Please design the nut that turns a Tr20 x 4 steel screw's rotation into 20 kN of lift. It runs greased, at 17 rpm, and must wear before the screw does.

Datum: the underside of a 15 mm thick crosshead, which keeps the nut from turning against 35 N m. The crosshead has a 29 mm bore and four holes for M6 countersunk screws on Ø50, put in from above. The ram's shoulder, Ø29, sits 52 mm above the datum; below it the ram has an M24 x 1 spigot 10 mm long. Near the top of travel the upper end enters a 30 mm bore. At the bottom the lower end stops on a Ø30 collar round the screw. The number is 300 a year.

Phosphor bronze runs well on steel and takes the wear. I turn the nut from bar and cut the thread on the lathe.

The body is 28.9 mm across, so it passes the crosshead and follows the ram into the 30 mm bore. It is 62 mm high: 50 mm of screw thread, then a 12 mm socket for the ram. 12.5 turns of 113 mm² carry 20 kN at 14 MPa, low enough for slow greased running.

The ram's shoulder presses on the rim of the socket. The thinnest ring is at the thread relief, 24.3 mm inside: 192 mm², or 104 MPa.

The flange, 62 mm across and 10 thick, lies under the crosshead and has four M6 threads right through. Each screw sees about 350 N from the torque.

The model, in CadQuery:

```python
"""Lead nut. z = 0 is the underside of its flange, 10 mm below the underside of the crosshead."""

from math import atan2, degrees, radians, tan
import cadquery as cq

COLUMN_SPACING = (108, 144)
MOUNT_H = 18
CHAMBER = 55
OVERRUN = 1.5
LEAD = 4
NUT_BORE = 16
NUT_ROOT = 20.5
THREAD_TIP = 1.4
COLLAR_T = 4
NUT_D, NUT_H, NUT_FLANGE, NUT_PCD, NUT_SOCKET, NUT_RELIEF = 28.9, 62, (62, 10), 50, 12, (24.3, 2)  # it follows the ram into the bore
RAM_THREAD = (24, 1)
LIFT = CHAMBER - MOUNT_H + OVERRUN
CROSS_ANGLE = degrees(atan2(COLUMN_SPACING[1], COLUMN_SPACING[0]))
EDGE = 0.5


def rod(d, z0, z1):
    return cq.Workplane("XY", origin=(0, 0, z0)).circle(d / 2).extrude(z1 - z0)


def thread_groove(part, root, crest, z0, count, pitch=LEAD, tip=THREAD_TIP):
    """Cuts so many turns of a right-hand 30 degree trapezoidal groove; the first starts on +x at z0."""
    mouth = tip / 2 + abs(crest - root) / 2 * tan(radians(15))
    corners = [(root, -tip / 2), (crest, -mouth), (crest, mouth), (root, tip / 2)]
    helix = cq.Workplane(obj=cq.Wire.makeHelix(pitch, pitch, root / 2))
    turn = cq.Workplane("XZ").polyline([(d / 2, z) for d, z in corners]).close().sweep(helix, isFrenet=True)
    for k in range(count):
        part = part.cut(turn.translate((0, 0, z0 + k * pitch)))
    return part


SCREW_START = COLLAR_T + 3
NUT_START = (SCREW_START + LEAD / 2 - COLLAR_T - LIFT + LEAD * CROSS_ANGLE / 360) % LEAD - 2 * LEAD

floor = NUT_H - NUT_SOCKET
screw_holes = cq.Workplane("XY").polarArray(NUT_PCD / 2, 45, 360, 4).circle(3).extrude(NUT_FLANGE[1])

part = (
    rod(NUT_FLANGE[0], 0, NUT_FLANGE[1])
    .faces("<Z").edges().chamfer(EDGE)
    .union(rod(NUT_D, 0, NUT_H))
    .cut(rod(NUT_BORE, 0, NUT_H))
    .cut(rod(RAM_THREAD[0], floor, NUT_H))
    .cut(rod(NUT_RELIEF[0], floor, floor + NUT_RELIEF[1]))
    .cut(screw_holes)
)

result = thread_groove(part, NUT_ROOT, NUT_BORE - 0.4, NUT_START, floor // LEAD + 3)
```
